- Carries the rotor of a servo motor and drives the customer's coupling.
- Datum: the motor's mounting face; stations in mm to the rear.
- Coupling: 24 k6 from -50 to 0, shoulder at 0, M8 centre thread.
- Lip seal for 28 mm, from 2.5 to 9.5.
- Front bearing 30 × 62 × 16 from 15, held both ways on the shaft.
- Balance ring, bore 38.9, from 40 to 48.
- Laminated core, bore 35, from 48 to 160, pressed on from the rear. A second ring, bore 34.95 and 8 long, follows it.
- Rear bearing 20 × 47 × 14 from 222, also held both ways.
- Spacer and resolver rotor, bore 10, from 240 to 260.1, under an M10 × 1 nut 11.4 high.
- Loads: 43 N·m, and 1,000 N radially at -25. Speed: 5,000 rpm.
- 6,000 a year.

Everything slides on from one end or the other, so the shaft steps down both ways from a 39 mm collar that ends at station 48. The core stops against the collar's rear face, and the front ring presses onto its outside.

The core's seat is 35.05 mm, 0.05 mm tight, so it needs no keyway and nothing is out of balance by design. The bearings sit against shoulders of 38 and 26 mm, with circlip grooves on their other sides.

I turn it from C45, harden the 28 mm track under the seal lip, and grind the seats between the shaft's own centres, so that they run true to each other. Undercuts 2 mm wide let the wheel run out at the ground shoulders.

The undercut at station 0 leaves 23.5 mm. There 1,000 N × 25 mm gives 20 MPa in bending and 43 N·m gives 17 MPa in torsion, far below what C45 bears. Bearing and coupling sizes set the diameters, not strength.

The part in build123d (millimetres):

```python
"""Shaft."""

import math
from functools import cache
from build123d import *

PITCH = {3: 0.5, 4: 0.7, 5: 0.8, 8: 1.25}
MOUTH = 0.2  # countersink on a tapped hole
DRILL_POINT = 118
FLANGE_T = 12
COLLAR_H = 2
SEAL_HUB_AT = 1.5  # behind the shaft's shoulder, so that a coupling seated there turns clear
SEAL_ID = 28
SEAL_W = 7
SEAL_AT = SEAL_HUB_AT + 1
FRONT_BEARING, FRONT_BEARING_AT = (30, 62, 16), 15  # 6206: bore, outside, width
HOUSING_AT, HOUSING_L = FLANGE_T + COLLAR_H, 190
REAR_AT = HOUSING_AT + HOUSING_L
REAR_BEARING, REAR_BEARING_AT = (20, 47, 14), 18  # 6204: bore, outside, width
LEDGE_AT = 36
RESOLVER_L = 16.1
RESOLVER_BORE = 10
RESOLVER_AT = 40
STACK_AT = 48
STACK_L = 112
CORE_BORE = 35
CORE_FIT = 0.05  # holds 1500 N m
RING_T = 8
END_D, END_L, END_THREAD = 24, 50, 19
SHOULDER_D, ABUTMENT_D, WAIST_D, BEARING_FIT = 39, 38, 26, 0.01
FRONT_CLIP_GROOVE = (28.6, 1.6)
REAR_CLIP_GROOVE = (19, 1.3)
RELIEF_W, RELIEF_DEPTH = 2, 0.25  # undercut at each ground shoulder
TAIL_THREAD = 10
TAIL_L = 14


def rise(run, degrees):
    return run * math.tan(math.radians(degrees))


def half_section(outline):
    """The face that is revolved about z, from (diameter, z) corners."""
    with BuildSketch(Plane.XZ) as half:
        Polygon(*[(d / 2, z) for d, z in outline], align=None)
    return half.sketch


def bore_section(outline):
    """The same for a bore or a solid shaft: closed along the axis."""
    return half_section([(0, outline[0][1]), *outline, (0, outline[-1][1])])


def drill_depth(size, thread):
    return thread + 3 * PITCH[size]


@cache
def tapped_hole(size, thread):
    """A blind tapped hole from z = 0 down, with its countersink and the drill's point."""
    core, depth = round(size - PITCH[size], 1), drill_depth(size, thread)
    point = rise(core / 2, 90 - DRILL_POINT / 2)
    with BuildPart() as hole:
        revolve(half_section([(0, 0), (size + 2 * MOUTH, 0), (size, -MOUTH), (size, -thread), (core, -thread), (core, -depth), (0, -depth - point)]), Axis.Z)
    return hole.part


FRONT_SEAT_D, REAR_SEAT_D, CORE_SEAT_D = FRONT_BEARING[0] + BEARING_FIT, REAR_BEARING[0] + BEARING_FIT, CORE_BORE + CORE_FIT
TAIL_D = RESOLVER_BORE - 0.03
SEAL_END, FRONT_SHOULDER, RING_AT = SEAL_AT + SEAL_W, FRONT_BEARING_AT + FRONT_BEARING[2], STACK_AT - RING_T
CORE_END = STACK_AT + STACK_L + RING_T + 4  # the rear ring follows the core, whatever its true length
REAR_SEAT_AT, TAIL_AT, NUT_AT = REAR_AT + REAR_BEARING_AT, REAR_AT + LEDGE_AT, REAR_AT + RESOLVER_AT + RESOLVER_L
SHAFT_END = NUT_AT + TAIL_L
SHAFT_FRONT = [
    (END_D - 2, -END_L), (END_D, 1 - END_L), (END_D, 0), (SEAL_ID - 1.4, 0), (SEAL_ID, 1.6), (SEAL_ID, SEAL_END),
    (FRONT_SEAT_D, SEAL_END + 1.5), (FRONT_SEAT_D, FRONT_SHOULDER), (ABUTMENT_D - 1, FRONT_SHOULDER), (ABUTMENT_D, FRONT_SHOULDER + 0.5),
    (ABUTMENT_D, RING_AT - 2), (SHOULDER_D, RING_AT), (SHOULDER_D, STACK_AT - 0.5),
]
SHAFT_REAR = [
    (TAIL_THREAD - 1.4, SHAFT_END), (TAIL_D, SHAFT_END - 0.7), (TAIL_D, TAIL_AT), (REAR_SEAT_D - 1, TAIL_AT), (REAR_SEAT_D, TAIL_AT - 0.8), (REAR_SEAT_D, REAR_SEAT_AT),
    (WAIST_D - 1, REAR_SEAT_AT), (WAIST_D, REAR_SEAT_AT - 0.5), (WAIST_D, CORE_END + 4), (CORE_SEAT_D - 1, CORE_END), (CORE_SEAT_D, CORE_END - 1.5),
    (CORE_SEAT_D, STACK_AT), (SHOULDER_D - 1, STACK_AT), (SHOULDER_D, STACK_AT - 0.5),
]
FRONT_GROOVES = [
    (END_D - 2 * RELIEF_DEPTH, -RELIEF_W, RELIEF_W), (FRONT_CLIP_GROOVE[0], FRONT_BEARING_AT - FRONT_CLIP_GROOVE[1], FRONT_CLIP_GROOVE[1]),
    (FRONT_BEARING[0] - 2 * RELIEF_DEPTH, FRONT_SHOULDER - RELIEF_W, RELIEF_W),
]
REAR_GROOVES = [
    (TAIL_THREAD - 1.6, NUT_AT - RELIEF_W - 0.5, RELIEF_W), (REAR_CLIP_GROOVE[0], REAR_SEAT_AT + REAR_BEARING[2], REAR_CLIP_GROOVE[1]),
    (REAR_BEARING[0] - 2 * RELIEF_DEPTH, REAR_SEAT_AT, RELIEF_W), (CORE_BORE - 2 * RELIEF_DEPTH, STACK_AT, RELIEF_W),
]
FRONT_CENTRE_D, REAR_CENTRE_D = 10, 4  # 60 degree centres

with BuildPart() as shaft:
    revolve(bore_section([*SHAFT_FRONT, *SHAFT_REAR[-2::-1]]), Axis.Z)
    for root, start, width in FRONT_GROOVES + REAR_GROOVES:
        revolve(half_section([(root, start), (SHOULDER_D + 2, start), (SHOULDER_D + 2, start + width), (root, start + width)]), Axis.Z, mode=Mode.SUBTRACT)
    with Locations(Plane.XY.offset(-END_L).rotated((180, 0, 0))):
        add(tapped_hole(8, END_THREAD), mode=Mode.SUBTRACT)
    for d, end, way in ((FRONT_CENTRE_D, -END_L, 1), (REAR_CENTRE_D, SHAFT_END, -1)):
        revolve(half_section([(0, end), (d, end), (0, end + way * rise(d / 2, 60))]), Axis.Z, mode=Mode.SUBTRACT)

result = shaft.part
```
